This is half of a toy robot's right forearm, the half that faces the body. 100,000 a year, indoor use, handled hard by children.

Measure heights from the elbow axis and depths from the seam, which runs front to back through the arm's axis.

At the elbow you straddle the upper arm's barrel, 14.4 across and 7 deep on your side, with an 8.0 hole in its end to turn in. The upper arm's lower face is 7.5 above the axis at the seam, and rises with its draft to 7.7 at 8 from the seam. The elbow bends forward from 0 to 90° and must stop when straight.

At the wrist, 40 below, hangs the hand: a 7.0 neck, then a 10 mm drum from 2 to 5 above the wrist plane, then a 120° stop facing outward, radius 4.9, up to 7.6. It turns ±90°.

The outer half offers spigots of 4.8 × 1 with 2.1 holes: at the elbow on the seam, and 28 below, 3 beyond the seam. Its seam has a rebate 1.05 deep, 0.9 to 2.15 under the skin.

Loads: 15 N front to back at the palm, 55 below the elbow; 0.34 N m at the wrist.

Two joints meet in this half, so I let its screw bosses and ribs do the work instead of adding pins. ABS, injection moulded, with 1.7 mm walls and 1.95 mm on the flanks, where the seam's tongue stands. The ear's root is cored as well: solid below the pivot boss, it would be up to about 5.5 mm thick, and would sink and cool slowly. So the hollow round the boss is carried straight down, 10.6 wide, to 7.5 below the axis and 10.8 deep from the seam. That leaves walls of about 2 to 2.5 mm, and 3 where the lowest one meets the skin. The barrel's end still bears on the ear above and beside the hollow.

The elbow's screw boss is the pivot. It is 7.6 across at its end, grows to 7.8 with draft, and runs in the barrel's 8.0 hole. The ear outside the barrel reaches 13 mm from the seam, and the screw is sunk in it from the body's side, where it shows least.

A heel behind the ear meets the upper arm when the elbow is straight. The pull gives 15 × 55 = 0.83 N m; about 4.8 mm behind the axis that is 172 N, shared with the other half's heel. On about 2.4 × 2 mm each, that is 18 MPa.

At the wrist the end wall closes round the 7.0 neck with a half bore of 7.2, and the drum cannot pass. A 60° wedge above the drum gives ±90° against the hand's 120° stop. The wedge is 1.2 mm thick and stands from 5.45 to 6.65 above the wrist plane. At 3.5 mm, twice the 1.7 wall, it would leave a sink mark in the skin, and as thick as the wall still a faint one. The stop meets all of the 1.2: 0.34 N m at 3.5 mm from the axis is 97 N, on 2.8 × 1.2 mm 29 MPa, which ABS bears, as it yields at about 40.

The second boss reaches 3 mm past the seam to its spigot. A tongue 0.9 high enters the rebate.

The part in CadQuery (millimetres):

```python
"""Right forearm inner."""

import math
import cadquery as cq

WALL = 1.7  # shells
DRAFT = 1.5  # degrees, shells
RIB_DRAFT = 0.7  # degrees, bosses and ribs
PLAY = 0.2
LIP_AT, LIP_H, LIP_PLAY, LIP_FLANK = 0.9, 0.9, 0.1, 0.25  # the half lap along a seam: under the skin, high, play; what the arms' flanks are thicker for it
FAR = 60  # beyond any shell
STOP_SECTOR, STOP_HUB = 60, 1.6  # stops of twist and wrist: half angle, inner radius
BIG = (2.6, 8, 2.1, 5.4, 5.4)
SPIGOT = 1  # the tip's boss enters the head's boss by this much
SEAT = 2.5  # from the joint to the underside of the screw's head
BOSS_WALL = 1.1
ELBOW_Y = -38
WRIST_Y = -40
UPPER_ARM_ROWS = [(-30.5, -8, 8, 10.8, 10.8, 2), (-28.3, -10.3, 10.3, 12.2, 12.2, 3), (-25, -10.3, 10.3, 12.2, 12.2, 3), (-21.3, -7.8, 7.8, 9.3, 9.3, 3)]
ELBOW_R, ELBOW_IN, ELBOW_OUT = 7.2, 7, 13
FOREARM_ROWS = [(WRIST_Y, -9, 8.5, 7.2, 9.3, 3), (-31, -10.3, 9.3, 8.3, 11.6, 3.2), (-26, -11, 9.8, 10.2, 12.4, 3.4), (-14, -12.4, 10.5, 13.2, 14.2, 3.5), (-7.9, -6.8, 9, 11.6, 11.8, 2)]
FOREARM_SCREWS = [(0, 0, 0), (0, -28, -3)]
WRIST_D, WRIST_DRUM = 7, 5.1


def tan(degrees):
    return math.tan(math.radians(degrees))


def outline(points, place):
    """A closed wire through corners (x, y, radius)."""
    corners = [cq.Vector(p[0], p[1], 0) for p in points]
    ends = []
    for k, corner in enumerate(corners):
        radius = points[k][2] if len(points[k]) > 2 else 0
        if radius:
            come = (corner - corners[k - 1]).normalized()
            go = (corners[(k + 1) % len(corners)] - corner).normalized()
            bend = math.atan2(come.cross(go).z, come.dot(go))
            reach = radius * math.tan(abs(bend) / 2)
            middle = corner + (go - come).normalized() * (radius * (1 / math.cos(bend / 2) - 1))
            ends.append([corner - come * reach, middle, corner + go * reach])
        else:
            ends.append([corner])
    ends, edges = [[place(p.x, p.y) for p in end] for end in ends], []
    for end, following in zip(ends, ends[1:] + ends[:1]):
        if len(end) == 3:
            edges.append(cq.Edge.makeThreePointArc(*end))
        edges.append(cq.Edge.makeLine(end[-1], following[0]))
    return cq.Wire.assembleEdges(edges)


def facets(rows, side, wall=0, flank=0):
    """Half of a chamfered bar along y, through rows (y, x0, x1, depth toward +z, depth toward -z, chamfer); with wall, the room in it, narrower by flank."""
    rows, wires = [[*r[:3], r[3] if side > 0 else r[4], r[5]] for r in rows], []
    for k, near in ((0, 1), (-1, -2)):
        t = wall / abs(rows[near][0] - rows[k][0])
        rows[k] = [p + (q - p) * t for p, q in zip(rows[k], rows[near])]
    for k, (y, x0, x1, h, edge) in enumerate(rows):
        spans = [(a, b) for a, b in zip(rows, rows[1:]) if rows[k] in (a, b)]
        thick = [wall * min(math.hypot(1, (b[i] - a[i]) / (b[0] - a[0])) for a, b in spans) for i in (1, 2, 3)]
        x0, x1, h, edge, base = x0 + thick[0] + flank, x1 - thick[1] - flank, h - thick[2], edge - 0.5 * wall, -0.5 * (wall > 0)
        lean, shear = tan(DRAFT) * h, tan(DRAFT) * (1 - 2 * k / (len(rows) - 1))
        points = [(x1, base), (x1 - lean, h - edge, 1), (x1 - lean - edge, h, 1), (x0 + lean + edge, h, 1), (x0 + lean, h - edge, 1), (x0, base)]
        wires.append(outline(points, lambda x, z: cq.Vector(x, y + shear * z, side * z)))
    return cq.Workplane(obj=cq.Solid.makeLoft(wires, True))


def post(x, y, d, z0, z1, draft=RIB_DRAFT):
    """A round feature, d across at z0, that narrows toward z1."""
    at, long = cq.Vector(x, y, z0), z1 - z0
    if draft:
        solid = cq.Solid.makeCone(d / 2, d / 2 - long * tan(draft), long, at)
    else:
        solid = cq.Solid.makeCylinder(d / 2, long, at)
    return cq.Workplane(obj=solid)


# A heel behind each ear meets the upper arm when the elbow is straight, the ear's front when it is bent.
stop = UPPER_ARM_ROWS[0][0] - ELBOW_Y + 0.25


def ear_outline(z, grow):
    x0, x1, y0, y1 = 0.18 - stop - grow, ELBOW_R + 0.3 + grow, -10 - grow, stop - 0.3 + grow
    radius = ELBOW_R + 0.1 + grow
    return outline([(x1, y1, radius), (x0, y1, radius), (x0, y0), (x1, y0)], lambda x, y: cq.Vector(x, y, z))


edge = 0.8
lean = tan(DRAFT) * (ELBOW_OUT - edge)
ear = cq.Solid.makeLoft(
    [ear_outline(0, 0), ear_outline(ELBOW_OUT - edge, -lean), ear_outline(ELBOW_OUT, -lean - edge)], True
)
heel = (
    cq.Workplane("XY")
    .polyline([(1, 0), (ELBOW_R - 0.4, 0), (ELBOW_R - 0.4, stop), (3, stop)])
    .close()
    .extrude(ELBOW_IN + 2)
    .edges("|Z and >Y")
    .fillet(0.8)
)
arm = facets(FOREARM_ROWS, 1).union(ear).union(heel)

# The room in the shell
fork = cq.Workplane("XY", origin=(0, 2.3, -1)).rect(2 * ELBOW_R + 4, 20).extrude(ELBOW_IN + 1, taper=RIB_DRAFT)
wrist = cq.Workplane("XZ", origin=(0, WRIST_Y + 3, 0)).circle((WRIST_D + PLAY) / 2).extrude(4)
root = (  # cores the ear below the pivot boss
    cq.Workplane("XY", origin=(0, -3.75, -0.5))
    .rect(2 * (ELBOW_R - WALL) - 0.4, 7.5)
    .extrude(ELBOW_OUT - WALL, taper=RIB_DRAFT)
)
room = (
    facets(FOREARM_ROWS, 1, WALL, LIP_FLANK)
    .union(fork)
    .union(post(0, 0, 2 * (ELBOW_R - WALL), -0.7, ELBOW_OUT - WALL - 0.3))
    .union(wrist)
    .union(root)
)

# The fixed stop, which points from the wall to the peg's axis
rib_z0, rib_z1 = STOP_HUB + 0.25, FAR / 4
rib_wide = 1.2  # thinner than the skin, against a sink mark
rib = (
    cq.Workplane("XY", origin=(0, WRIST_Y + WRIST_DRUM + 0.95, rib_z0))
    .rect(2 * rib_z0 * tan(90 - STOP_SECTOR) - 0.06, rib_wide + 2 * rib_z0 * tan(0.55))
    .workplane(offset=rib_z1 - rib_z0)
    .rect(2 * rib_z1 * tan(90 - STOP_SECTOR) - 0.06, rib_wide + 2 * rib_z1 * tan(0.55))
    .loft(ruled=True)
)
room = room.cut(rib)

boss_d = BIG[4] + 2 * BOSS_WALL
for x, y, joint in FOREARM_SCREWS:
    room = room.cut(post(x, y, boss_d, joint or -2, FAR, -RIB_DRAFT))
arm = arm.cut(room)

# The tongue of the half lap along the seam; it breaks off at the elbow
band = (
    facets(FOREARM_ROWS, -1, LIP_AT + LIP_PLAY)
    .cut(facets(FOREARM_ROWS, -1, WALL + 0.3))
    .cut(post(0, 0, 2 * ELBOW_OUT + 0.4, -1, 1, 0))
)
for face in arm.faces("<Z").vals():
    for strip in face.intersect(band.val()).Faces():
        if strip.Area() > 3:
            arm = arm.union(cq.Workplane(obj=cq.Solid.extrudeLinear(strip, cq.Vector(0, 0, -LIP_H))))

# What the head's bosses reach past the seam
for x, y, joint in FOREARM_SCREWS:
    if joint < 0:
        arm = arm.union(post(x, y, boss_d, joint, 0, -RIB_DRAFT))

# Sockets for the spigots, shanks and counterbores
socket, shank = BIG[3] / 2 - 0.2, BIG[0] / 2 + 0.1
for x, y, joint in FOREARM_SCREWS:
    arm = (
        arm.cut(post(x, y, 2 * socket, joint - 0.5, joint + SPIGOT, 0))
        .cut(post(x, y, 2 * shank, joint, joint + SEAT + 1, 0))
        .cut(post(x, y, BIG[4], joint + SEAT, FAR, -RIB_DRAFT))
    )

result = arm.cut(cq.Workplane(obj=cq.Solid.makeCone(4.7, 5.2, 1.6, cq.Vector(0, 0, ELBOW_OUT - 0.6))))
```
